- Turns a quadcopter's propeller shaft, driven by a pinion on the motor. The speed should fall about 2.5 times.
- Datum: top face of the shaft's upper bush, z up.
- Shaft: a knurled 1.2 mm seat above a square 1.5 mm shoulder at z 0. The propeller's hub sits at z 2.4.
- Pinion: acetal, module 0.3, 15 teeth, 20 degrees, profile shift +0.2, from z 0 to 2.9, centre 8.0 mm away and up to 0.1 mm out.
- The bush's flange is 3.6 mm across; the housing's floor is at z -0.4 and its wall at a radius of 6.7 mm.
- The shaft floats up by 0.3 mm.
- 2.2 mN m at 16,400 rpm; 7.3 mN m for a moment when blocked.
- Runs dry. 400,000 a year.

With 15 teeth on the pinion and 8.0 mm between centres, 38 teeth fit: 0.3 × 53 / 2 = 7.95 mm, and the last 0.05 mm is running room. The ratio is 2.53.

Acetal moulds accurately at this size and runs dry against nylon, but against itself it wears and squeaks, and here the teeth meet at 9.8 m/s. The acetal pinion must therefore be changed to nylon 66 before the pair is made. The tooth load is 2.2 / 5.7 = 0.39 N, and a face 1.9 mm wide keeps the tooth's foot near 2 MPa, or about 7 MPa when blocked. The teeth sit from z 0.4 to 2.3, inside the pinion's length even when the shaft floats up. They are shifted by -0.2 to match the pinion, and keep 0.125 mm between tips and roots, more than the 0.1 mm of centre error.

A 3.2 mm hub rests on the bush and fills the 2.4 mm up to the propeller. Its bore is 1.12 mm, a press fit on the shaft's knurl. A 0.9 mm web with four holes joins it to the rim and keeps the sections thin.

CAD program (build123d, mm):

```python
"""Gear."""

import functools
import math
from build123d import *

DRAFT = 1
MODULE = 0.3
GEAR_TEETH = 38
PROFILE_SHIFT = 0.2
BACKLASH = 0.07
ADDENDUM, DEDENDUM = 1.1, 1.35  # long teeth stay in mesh with the centres 0.1 off either way
POD_FLOOR = -9.9  # the housing's floor; this and GEAR_Z count from the top of the propeller's hub, the solid itself from the bush's top face
BUSH_FLANGE_T = 0.4
GEAR_SEAT_D = 1.2
GEAR_Z = POD_FLOOR + BUSH_FLANGE_T  # its hub lies on the upper bush
GEAR_W, GEAR_LIFT, GEAR_HUB_D, GEAR_WEB = 1.9, 0.4, 3.2, 0.9
GEAR_RIM_D = MODULE * GEAR_TEETH - 2.7
PRESS = 0.08
HUB_H = 7.1


def steps(start, end, count):
    return [start + (end - start) * k / count for k in range(count + 1)]


def lean(height, angle=DRAFT):
    return height * math.tan(math.radians(angle))


def cone(x, y, z0, z1, d, widest, angle=DRAFT):
    """A drafted round from z0 up to z1 that is d across at its widest end, "top" or "foot"."""
    radii = (d / 2 - lean(z1 - z0, angle), d / 2)
    return Solid.make_cone(*(radii if widest == "top" else radii[::-1]), z1 - z0, Plane((x, y, z0)))


def bore(x, y, z0, z1, d):
    return Solid.make_cylinder(d / 2, z1 - z0, Plane((x, y, z0)))


def lead_in(x, y, z, d, into, size=0.3):
    """The chamfer at the mouth of a hole that runs from z up (+1) or down (-1)."""
    return Solid.make_cone(d / 2 + size, d / 2 - 0.1, size + 0.1, Plane((x, y, z), z_dir=(0, 0, into)))


def gear_face(teeth, shift):
    """Involute teeth of 20 degrees, the first one on +x."""
    pitch, pressure = MODULE * teeth / 2, math.radians(20)
    base, tip, root = pitch * math.cos(pressure), pitch + MODULE * (ADDENDUM + shift), pitch - MODULE * (DEDENDUM - shift)
    involute = lambda angle: math.tan(angle) - angle
    at_pitch = (MODULE * (math.pi / 2 + 2 * shift * math.tan(pressure)) - BACKLASH / 2) / (2 * pitch)
    half = lambda r: at_pitch + involute(pressure) - involute(math.acos(min(base / r, 1)))
    polar = lambda r, angle: Vector(r * math.cos(angle), r * math.sin(angle))
    step, edges = 2 * math.pi / teeth, []
    for middle in (k * step for k in range(teeth)):
        up, down = ([polar(r, middle + side * half(r)) for r in steps(root, tip, 3)] for side in (-1, 1))
        edges += [Edge.make_spline(up), Edge.make_three_point_arc(up[-1], polar(tip, middle), down[-1]), Edge.make_spline(down[::-1]),
                  Edge.make_three_point_arc(down[0], polar(root, middle + step / 2), polar(root, middle + step - half(root)))]
    return Face(Wire(edges))


@functools.cache
def make_gear():
    with BuildPart() as gear:
        extrude(gear_face(GEAR_TEETH, -PROFILE_SHIFT).moved(Pos(0, 0, GEAR_LIFT)), GEAR_W, dir=(0, 0, 1))
        add(cone(0, 0, GEAR_LIFT + GEAR_WEB, GEAR_LIFT + GEAR_W, GEAR_RIM_D, "top"), mode=Mode.SUBTRACT)
        add(bore(0, 0, 0, -HUB_H - GEAR_Z, GEAR_HUB_D))
        with PolarLocations((GEAR_RIM_D + GEAR_HUB_D) / 4, 4, 45):  # lightening holes
            Cylinder(0.9, 10, mode=Mode.SUBTRACT)
        add([bore(0, 0, 0, -HUB_H - GEAR_Z, GEAR_SEAT_D - PRESS), lead_in(0, 0, 0, GEAR_SEAT_D - PRESS, 1, 0.05)], mode=Mode.SUBTRACT)
    return gear.part


result = make_gear()
```
